Wet hands push a tap's steel handle with up to 80 N, outdoors in sun and cold, and this part makes its grip soft and free of sharp edges. The handle is a strip 15 mm wide and 2.5 thick; from the stem's axis, its centre line climbs at 45° from 9.5 mm out to a knee at 25 mm, with an 8 mm inside radius, then runs 67 mm at a slope of 5.5° to the centre of a round end. The cover must not slide off or twist, and must leave a nut on the stem, 6.9 mm to its corners, free for a socket; 50,000 are needed a year.

A cover that has to follow a bend and never slide off is best formed in place, so soft PVC is moulded over the finished strip.

It starts 19.5 mm from the stem, part of the way up the climb, and runs round the knee to the tip. The knee then holds it against a pull along the grip, and the flat strip keeps it from twisting. The nut stays well clear.

The wall is 1.4 mm, which makes the grip 17.8 mm wide and 5.3 thick. The edges are rounded to 2.2 mm for the hand, which thins the wall to 1.1 mm over the strip's corners.

Moulding pressure would push the strip off centre, so three pairs of 2 mm pins, 27 mm apart, hold it from above and below. They leave three small holes in each face, where bare steel shows. With a stainless strip this does no harm.

CAD program (OpenSCAD, mm):

```openscad
/* Sleeve. */

$fn = 96;
eps = 0.01;

LEVER_Z = 30.5;
LEVER_T = 2.5;
KNEE_R = 8;
LEVER_W = 15;
CRANK_X = 9.5;
CRANK_RISE = 15.5;
CRANK_ANGLE = 45;
GRIP_L = 67;
GRIP_ANGLE = 5.5;
SLEEVE_X = 19.5;
SLEEVE_WALL = 1.4;
SLEEVE_R = 2.2;
// holes left by the mould's pins, which hold the lever from above and below
PIN_D = 2;
PIN_PITCH = 27;
PIN_PAIRS = 3;
LEVER_MID = LEVER_Z + LEVER_T / 2;
RAMP = [cos(CRANK_ANGLE), 0, sin(CRANK_ANGLE)];
GRIP = [cos(GRIP_ANGLE), 0, sin(GRIP_ANGLE)];
CRANK_FOOT = [CRANK_X, 0, LEVER_MID];
CRANK_TOP = CRANK_FOOT + RAMP * (CRANK_RISE / RAMP.z);
TIP = CRANK_TOP + GRIP * GRIP_L;  // the centre of the lever's round end

// Carries a section (x across the lever, y through its thickness)
// from the crank's foot over the knee and around the tip.
module along_lever() {
    bend_r = KNEE_R + LEVER_T / 2;
    knee_angle = CRANK_ANGLE - GRIP_ANGLE;
    setback = bend_r * tan(knee_angle / 2);

    // ramp
    translate(CRANK_FOOT)
        rotate([0, -CRANK_ANGLE, 0])
            rotate([90, 0, 90])
                linear_extrude(CRANK_RISE / RAMP.z - setback + eps)
                    children();

    translate(CRANK_TOP)
        rotate([0, -GRIP_ANGLE, 0]) {
            // knee
            translate([setback, 0, -bend_r])
                rotate([90, 0, 0])
                    rotate(90)
                        rotate_extrude(angle = knee_angle)
                            translate([bend_r, 0])
                                rotate(90)
                                    children();

            // grip with its round end
            hull() {
                translate([setback - eps, 0, 0])
                    rotate([90, 0, 90])
                        linear_extrude(eps)
                            children();
                translate([GRIP_L, 0, 0])
                    rotate_extrude()
                        intersection() {
                            children();
                            translate([0, -LEVER_W])
                                square(2 * LEVER_W);
                        }
            }
        }
}

// The part of the lever from the crank to the tip.
module lever() {
    along_lever()
        square([LEVER_W, LEVER_T], center = true);
}

module sleeve_outside() {
    wide = LEVER_W + 2 * SLEEVE_WALL;
    thick = LEVER_T + 2 * SLEEVE_WALL;

    difference() {
        along_lever()
            offset(r = SLEEVE_R)
                square([wide - 2 * SLEEVE_R, thick - 2 * SLEEVE_R], center = true);

        // below the sleeve
        translate([0, -wide, 0])
            cube([SLEEVE_X, 2 * wide, 2 * CRANK_TOP.z]);
    }
}

module pin_holes() {
    for (k = [0 : PIN_PAIRS - 1])
        translate([TIP.x - GRIP.x * k * PIN_PITCH, 0, 0])
            cylinder(d = PIN_D, h = 2 * TIP.z);
}

difference() {
    sleeve_outside();
    lever();
    pin_holes();
}
```
